- Floor of a gantry trolley that carries a vertical lift. Datum: its centre; x along the travel.
- Side walls stand on it at y ±360 to ±375, end walls at x ±505 to ±520.
- Two lift posts with their racks slide through it. Each fills x -96 to 60 and y 220 to 344, one on either side.
- Stop rods, 32 mm thick, pass at (215, -315) and (-215, 315). Round each, a rubber ring of 80 mm with a 40 mm bore is glued on top, as the lift's lower stop.
- Rubber stops with M12 studs hang below at (-215, -282) and (215, 282).
- Two shaft pedestals, 220 × 60 mm, stand at x -144, y ±180. Together they carry 12.6 kN.
- A lock block is bolted from below with two M12 at x -278, y -90 and -40.
- Valve, signal box and cable clamp sit on top with M5 screws.
- The trolley's earth lead is held on top by an M6 screw at (200, 150), on bare metal.
- Four a year.

The pedestals decide the thickness. Each puts 6.3 kN on the floor 187 mm from a side wall, and the post openings interrupt the path. What remains beside an opening is a strip 410 mm wide. At 15 mm thick it sees 6,300 × 187 / (410 × 15² / 6) = 77 MPa, well within S355.

The plate is 1,040 × 750 mm, so all four walls stand on it. The post openings are 190 × 140 mm with 10 mm corners and leave at least 8 mm round posts and racks. The rods pass through 40 mm holes with 4 mm to spare.

It is laser-cut, then drilled and tapped. The lock block's holes are countersunk underneath so that no heads stand out. The cut edges are ground to a 0.5 mm chamfer, and the plate is painted after welding. The spot round the earth screw's hole is masked on top, as paint there would insulate the lead.

CAD program (build123d, mm):

```python
"""Trolley floor."""

import math
from build123d import *

def grid(dx, dy, x=0, y=0):
    """The corners of a rectangle about x, y; a pair if one side is 0."""
    return sorted({(x + i * dx / 2, y + j * dy / 2) for i in BOTH for j in BOTH})


def polar(radius, degrees):
    return radius * math.cos(math.radians(degrees)), radius * math.sin(math.radians(degrees))


X, Y, Z = Vector(1, 0, 0), Vector(0, 1, 0), Vector(0, 0, 1)
BOTH = (-1, 1)
ON_BASE = (Align.CENTER, Align.CENTER, Align.MIN)
EDGE_BREAK = 0.5  # by 45 degrees, on the cut edges that hands and cables meet
CLEAR = {4: 4.5, 5: 5.5, 6: 6.6, 8: 9, 10: 11, 12: 13.5, 16: 17.5, 20: 22}  # ISO 273 medium
SUNK_HEAD = 2.24
MODULE = 4
RACK_W = 40
TROLLEY_L, TROLLEY_IN, WALL_T = 1040, 360, 15
TROLLEY_OUT = TROLLEY_IN + WALL_T
POST_WINDOW = (190, 140, -15, 282)
LIFT_X = 215
LIFT_TEETH = 26
LIFT_R = MODULE * LIFT_TEETH / 2
LIFT_RACK_X = -56
PILLOW_Y = 180
SHAFT_X = LIFT_RACK_X - RACK_W + MODULE - LIFT_R
LOCK_R = 145
LOCK_SLOTS = 12
LOCK_Y = -110
LOCK_DX, LOCK_DZ = polar(LOCK_R, 270 / LOCK_SLOTS)  # the lock block's two pins enter a slotted wheel on the lift shaft; they are a slot and a half apart, so one of them always goes in
LOCK_BLOCK = (50, 265, 80)
LOCK_GAP = 5
LOCK_BOLTS = 50
ROD_Y = 315
ROD_BUFFER = (80, 40, 40)
TOP_BUFFERS = [(s * LIFT_X, s * POST_WINDOW[3]) for s in BOTH]
BUS_BOX = (130, 50, 30)
VALVE = (110, 50, 40)
LUG = 16  # the fixing lugs at both ends of these devices
CABLE_CLAMP, CABLE_CLAMP_X = (64, 20, 62), 100
TROLLEY_EARTH = (200, 150)
TROLLEY_BUS = (-410, -220)
TROLLEY_VALVE = (-410, -100)


def at(x=0, y=0, z=0, up=Z, along=None):
    """A place whose own z points along up, and whose own x points along along."""
    return Location(Plane((x, y, z), x_dir=along or (Y if abs(up.X) > 0.9 else X), z_dir=up))


def boss(d, length, spots=((0, 0, 0),), way=Z, mode=Mode.ADD):
    """Cylinders that start at the spots and run along way."""
    with Locations(*[at(*spot, up=way) for spot in spots]):
        Cylinder(d / 2, length, align=ON_BASE, mode=mode)


def bore(d, depth, spots=((0, 0, 0),), way=Z):
    boss(d, depth, spots, way, Mode.SUBTRACT)


def countersunk(d, depth, spots, way=-Z):
    """Clearance holes for countersunk screws that go in along way."""
    with Locations(*[at(*spot, up=-way) for spot in spots]):
        CounterSinkHole(CLEAR[d] / 2, SUNK_HEAD * d / 2, depth, 90)


def break_edges(sheet, thick, size, left=lambda edge: False):
    """Chamfers both sides of each cut in a sheet, but for the edges that are left square; a size of 0 gives it as it comes off the laser."""
    if size:
        across = lambda edge: abs(edge.length - thick) < 0.01
        cuts = sheet.faces().filter_by(lambda face: any(across(edge) for edge in face.edges()))
        chamfer([edge for edge in cuts.edges() if not across(edge) and not left(edge)], size)


def lugs(size, x=0, y=0):
    return grid(size[0] + LUG, 0, x, y)


LOCK_X, LOCK_FACE = SHAFT_X - LOCK_DX, LOCK_Y + LOCK_GAP + LOCK_BLOCK[2]
LOCK_FEET = grid(0, LOCK_BOLTS, LOCK_X, LOCK_FACE - LOCK_BLOCK[2] / 2)
RODS = [(-s * LIFT_X, s * ROD_Y) for s in BOTH]
edge_break = EDGE_BREAK

length, width, x, y = POST_WINDOW
with BuildPart() as floor:
    with BuildSketch():
        Rectangle(TROLLEY_L, 2 * TROLLEY_OUT)
        with Locations((x, y), (x, -y)):
            RectangleRounded(length, width, 10, mode=Mode.SUBTRACT)
    extrude(amount=WALL_T)
    break_edges(floor, WALL_T, edge_break)
    tapped = lugs(BUS_BOX, *TROLLEY_BUS) + lugs(VALVE, *TROLLEY_VALVE) + grid(0, CABLE_CLAMP[0] + LUG, CABLE_CLAMP_X, -PILLOW_Y)
    for d, spots in ((ROD_BUFFER[1], RODS), (12, TOP_BUFFERS), (6, [TROLLEY_EARTH]), (5, tapped)):
        bore(d, WALL_T, [(*spot, 0) for spot in spots])
    countersunk(12, WALL_T, [(*spot, 0) for spot in LOCK_FEET], Z)

result = floor.part
```
